Each robot needs two of these, 2,400 a year, one for either end of a short belt-drive shaft, and both ends are to take the same part. Below, it clamps the inner ring of a 6001 bearing (12 mm bore, about 17 mm across the ring) inside a fixed lip of 25 mm bore; above, it clamps a pulley of 10 mm bore at the floor of a recess 16.5 mm wide, where a moving belt passes 4.5 mm over that floor. An M4 countersunk screw pulls it down at each end, and the shaft stops 0.5 mm short of it. It turns with the shaft, indoors.

The belt overhead sets the height. At 3 mm the washer stays 1.5 mm below it, provided the screw's head is flush, so the washer is countersunk to 9 mm. That cone is 2.25 mm deep and leaves 0.75 mm of metal under it.

The diameter of 16 mm fits the pulley's recess with 0.25 mm all round. At the other end it covers the bearing's inner ring on a band about 1.6 mm wide and stays off the outer ring and the lip. One size therefore serves both ends.

Turned from free-cutting bar, it is drilled, countersunk and parted off in one run, with 0.3 mm edge breaks, then blackened.

CAD program (FreeCAD, mm):

```python
"""Countershaft washer. One clamps the bearings' inner rings and their spacer, one the pinion."""

import FreeCAD as App
import Part
from FreeCAD import Vector

CLEAR = {3: 3.4, 4: 4.5, 5: 5.5, 6: 6.6, 8: 9}
COUNTER_WASHER_D, COUNTER_WASHER_H = 16, 3
COUNTERSINK = {3: 6.7, 4: 9}  # ISO 10642


def lathe(profile):
    """Revolves an outline of (diameter, z) about an upright axis."""
    points = [Vector(d / 2, 0, z) for d, z in profile]
    half = Part.Face(Part.makePolygon(points + points[:1]))
    return half.revolve(Vector(0, 0, 0), Vector(0, 0, 1), 360)


def countersink(size, z):
    """A 90 degree cone, point down, with its rim at height z."""
    r = COUNTERSINK[size] / 2
    return Part.makeCone(0, r, r, Vector(0, 0, z - r))


def tube(d, hole, z0, z1, edge=0.3):
    """The outline of a ring with its four edges broken."""
    return [(hole + 2 * edge, z0), (d - 2 * edge, z0), (d, z0 + edge), (d, z1 - edge), (d - 2 * edge, z1), (hole + 2 * edge, z1), (hole, z1 - edge), (hole, z0 + edge)]


washer = lathe(tube(COUNTER_WASHER_D, CLEAR[4], 0, COUNTER_WASHER_H))
washer = washer.cut(countersink(4, COUNTER_WASHER_H))

result = washer
Part.show(result)
```
